This deck parts dirty air from clean in an oil mist collector. Three filters are pressed up against it, and 0.47 m³/s passes through them.

It fills the cabinet's inside, 480.6 mm wide and 454.6 deep. The datum is the middle of that area, y toward the door. The underside is 716 mm above the foot. The filters slide in from the front with their gaskets only 7.5 mm under the deck.

The gaskets are 108 × 408 mm outside and 84 × 384 inside, at x −130, 0 and 130, y −9.3. Together they push up with 730 N. Clamps hang from the deck and walls near x ±210 and pull down 460 N a side. Two stiffening angles, 24 mm wide, will stand on top between the filters.

A gauge barb with M5 thread goes at x 222, y −70, to sense the dirty side. Yearly need: 300.

The filters seal on the underside, so that face must be flat and free to the front. All four 20 mm rims therefore turn up. A front rim turned down would bar the filters' way in.

Three slots of 76 × 376 mm lie inside the gaskets' windows with 4 mm to spare all round. They give 3 × 0.076 × 0.376 = 0.086 m², so air passes at 0.47 / 0.086 = 5.5 m/s, slow enough to cost little pressure.

I take 2 mm galvanised DX51D, laser cut, bent, welded in and powder coated. The lands between slots are 54 mm wide. Each takes about 190 N from two gaskets. Alone it would see 190 × 376 / 8 / (54 × 2² / 6) = 250 MPa, too much for this soft steel. The width leaves room for the stiffening angles.

The barb's 6.4 mm hole takes an M5 clinch nut, since 2 mm of sheet holds only 2.5 threads.

The model, in CadQuery:

```python
"""Sealing deck."""

import cadquery as cq

T = 1.2
T2 = 2
SIDES = (-1, 1)
WIDTH = 483
DEPTH = 457
IN_W = WIDTH - 2 * T
IN_D = DEPTH - 2 * T
CLINCH_HOLE = 6.4
CORNER = 6
DECK_RIM = 20
FILTER_PITCH = 130
WEDGE_D = 380
MOUTH_W = 76
PLATE_D = 436
FILTER_Y = (PLATE_D - IN_D) / 2
HIGH_TAP = (222, -70)
ON = (True, True, False)


def flange(edge, toward, length, height, t, leg):
    """A flange that starts at the middle of a sheet's edge."""
    bend = (
        cq.Workplane("YZ")
        .moveTo(0, t / 2)
        .rect(length, t)
        .revolve(90, (0, 2 * t, 0), (-1, 2 * t, 0))
    )
    wall = cq.Workplane(origin=(1.5 * t, 0, 2 * t)).box(t, leg, height - 2 * t, centered=ON)
    return bend.union(wall).rotate((0, 0, 0), (0, 0, 1), toward).translate((*edge, 0))


def tray(a, b, height, t):
    """A pan of outside sizes a x b."""
    # welds shut the deck's four corners; their beads are left off
    x, y = a - 4 * t, b - 4 * t
    pan = cq.Workplane().box(x, y, t, centered=ON)
    for s in SIDES:
        pan = pan.union(flange((s * x / 2, 0), 90 - 90 * s, y, height, t, leg=y + 2 * t - 0.4))
        pan = pan.union(flange((0, s * y / 2), 90 * s, x, height, t, leg=x + 2 * t - 0.4))
    return pan


mouths = (
    cq.Workplane(origin=(0, FILTER_Y, 0))
    .rarray(FILTER_PITCH, 1, 3, 1)
    .rect(MOUTH_W, WEDGE_D - 4)
    .extrude(T2)
    .edges("|Z")
    .fillet(CORNER)
)
tap = cq.Workplane().moveTo(*HIGH_TAP).circle(CLINCH_HOLE / 2).extrude(T2)

result = tray(IN_W, IN_D, DECK_RIM, T2).cut(mouths).cut(tap)
```
